- Driven wheel body of an 11.5 kg robotic mower.
- Datum: wheel axis, z = 0 at mid-width, z outward.
- Drive: a metal hub pushed in from the inner side. Its hexagon is 17 mm across flats at the flange, narrows by 0.6° a side to 16.6 mm and ends at z +4; its flange, 26 mm across, sits at z −16 to −13.
- The shaft, 11 mm over corners, ends at z +7. An 18 mm washer on it keeps the wheel on.
- A soft tread, moulded on afterwards, takes all beyond radius 92 mm and laps the outer face in to radius 77. It runs at 204 mm diameter.
- Width 32 mm.
- Torque 3 N m steady, 7 N m peak; up to 115 N on one wheel.
- Mud, wet grass, sun.
- 40,000 a year, two per mower.

The tread is moulded on, so the body must be a plastic it bonds to. Polypropylene does that with TPE, and 30 % glass gives the stiffness.

The hexagonal socket is 17 mm deep. At 7 N m the flats see 7,000 / (6 × ½ × 4.9 × 17 × 3.3) = 8.5 MPa at the corners. It is moulded 0.08 mm under size, so the hub presses in without play. A 3 mm floor closes the socket at z +4 to +7, flush with the shaft's end. The washer holds the wheel, but the bolt's pull stays on the steel.

A solid body would sink and cool slowly. Instead a 3 mm web lies at the inner side, with 18 spokes, 2.4 mm thick, from the hub to a ring at radius 77. Between them 18 short ribs join that ring to the rim. The spokes drop low near the hub, which leaves room for a socket on the bolt.

The model, in CadQuery:

```python
"""Wheel."""

import math
import cadquery as cq

FINE_DRAFT = 0.6
PRESS = 0.08
WHEEL_W = 32
TREAD_R, TYRE_T, DISH_R, SPOKES, WHEEL_WALL = 96, 4, 77, 18, 3
HUB_HEX = 17
HUB_L = 20
SHAFT_CORNERS = 11


def turned(*profile):
    """A half section (r, z) turned about z."""
    return cq.Workplane("XZ").polyline(profile).close().revolve(360, (0, 0, 0), (0, 1, 0))


def rib(x0, x1, t, z0, z1, draft=FINE_DRAFT):
    """A wall along x from x0 to x1, t thick at z0."""
    plane = cq.Plane(origin=((x0 + x1) / 2, 0, z0), xDir=(1, 0, 0), normal=(0, 0, z1 - z0))
    return cq.Workplane(plane).rect(x1 - x0, t).extrude(abs(z1 - z0), taper=draft)


def around(body, start=0):
    """The body repeated at each spoke angle."""
    return (
        cq.Workplane("XY")
        .polarArray(0, start, 360, SPOKES)
        .eachpoint(lambda loc: body.val().moved(loc))
    )


def make_wheel():
    half, rim, w = WHEEL_W / 2, TREAD_R - TYRE_T, WHEEL_WALL
    web, face, floor = 3 - half, half - 3, HUB_L - half

    wheel = turned(
        (0, web), (DISH_R - 0.5, web), (DISH_R, face - w), (rim - w - 0.3, face - w),
        (rim - w + 0.2, -half), (rim + 0.3, -half), (rim, face),
        (DISH_R, face), (DISH_R - 0.1, half), (DISH_R - w, half), (DISH_R - w - 0.5, web + w),
        (13.4, web + w), (13, floor + w), (0, floor + w),
    )

    slope = (
        cq.Workplane("XZ")
        .polyline([(5, floor + w), (14, floor + w), (60, face + 1), (5, face + 1)])
        .close()
        .extrude(5, both=True)
    )
    spoke = rib(12, DISH_R - 2, 2.4, web + 1, face).cut(slope)
    wheel = wheel.union(around(spoke))

    rim_rib = rib(DISH_R - 2, rim - 1, 2, face - 1, web + 1)
    wheel = wheel.union(around(rim_rib, 180 / SPOKES))

    hexagon = (
        cq.Workplane("XY", origin=(0, 0, web))
        .polygon(6, (HUB_HEX - PRESS) / math.cos(math.pi / 6))
        .extrude(floor - web, taper=FINE_DRAFT)
    )
    bore = cq.Workplane("XY", origin=(0, 0, floor)).circle((SHAFT_CORNERS + 0.3) / 2).extrude(w)
    return wheel.cut(hexagon).cut(bore)


result = make_wheel()
```
